Job: the sliding half of a telescopic bar that braces a caravan's drawbar from within, between its two slanting members.

Measured from the end that slides in: a plate 56 long is welded on top, centred at 333, and a jaw plate 4.76 thick, 68 wide and 22 high stands on top from 413 to 417.8 and bears on the drawbar. Both must have full support. The other half of the bar is a square tube with a clear inside of 29.5 and inner corners of 1.3; an M8 bolt in its wall clamps this part at any position. For wide drawbars a square tube of 23.8, with corners of 2.5, has to slip into this part's open end.

The bar takes up to 2.63 kN along its length. The owner handles and adjusts it on the drive, and it stays out in rain and salt. One per set, 1,000 sets a year.

Standard square tube does the job, so this is a sawn length of S235 and needs no tool.

The outside is 28.6, which leaves about 0.9 in the other half: loose enough to slide when plated and dirty, while the clamp bolt takes up the play. The wall is 1.9. Inside, 24.8 remain, and the 23.8 extension enters with 1 mm to spare. A wall half a millimetre thicker would close that gap. So can the weld bead inside ordinary square tube, which may stand 1 mm high: order the tube with this bead cut down to 0.3 at most.

The section is about 196 mm², so the push alone gives 2,630 / 196 = 13 MPa. But it enters through the jaw plate, above the tube's middle, and on a slanting member at one corner of that plate. At worst this is 36.3 up and 34 to the side. With a section modulus of about 1,600 mm³, the bending adds 2,630 × (36.3 + 34) / 1,600 = 116 MPa. The sum, 129 MPa, is little more than half of the 235 at which S235 yields. Strength does not decide here; the two fits do.

It is 421 long, which puts 3 mm of tube beyond the jaw plate for its weld.

All edges at both ends are broken by 0.4, inside and out, so that they neither cut a hand nor catch on the tubes they slide along. Zinc plating follows the welding.

The part in CadQuery (millimetres):

```python
"""Inner tube."""

import cadquery as cq

SAW_BREAK = 0.4  # on the sawn ends of what is too long for the tumbler
INNER_W, INNER_WALL, INNER_R, INNER_L = 28.575, 1.9, 3, 421


def square_tube(width, wall, radius, length):
    """Along x from 0."""
    bore = (
        cq.Workplane("YZ")
        .rect(width - 2 * wall, width - 2 * wall)
        .extrude(length)
        .edges("|X")
        .fillet(radius - wall)
    )
    return (
        cq.Workplane("YZ")
        .rect(width, width)
        .extrude(length)
        .edges("|X")
        .fillet(radius)
        .cut(bore)
    )


tube = square_tube(INNER_W, INNER_WALL, INNER_R, INNER_L)

result = tube.faces("<X or >X").edges().chamfer(SAW_BREAK)
```
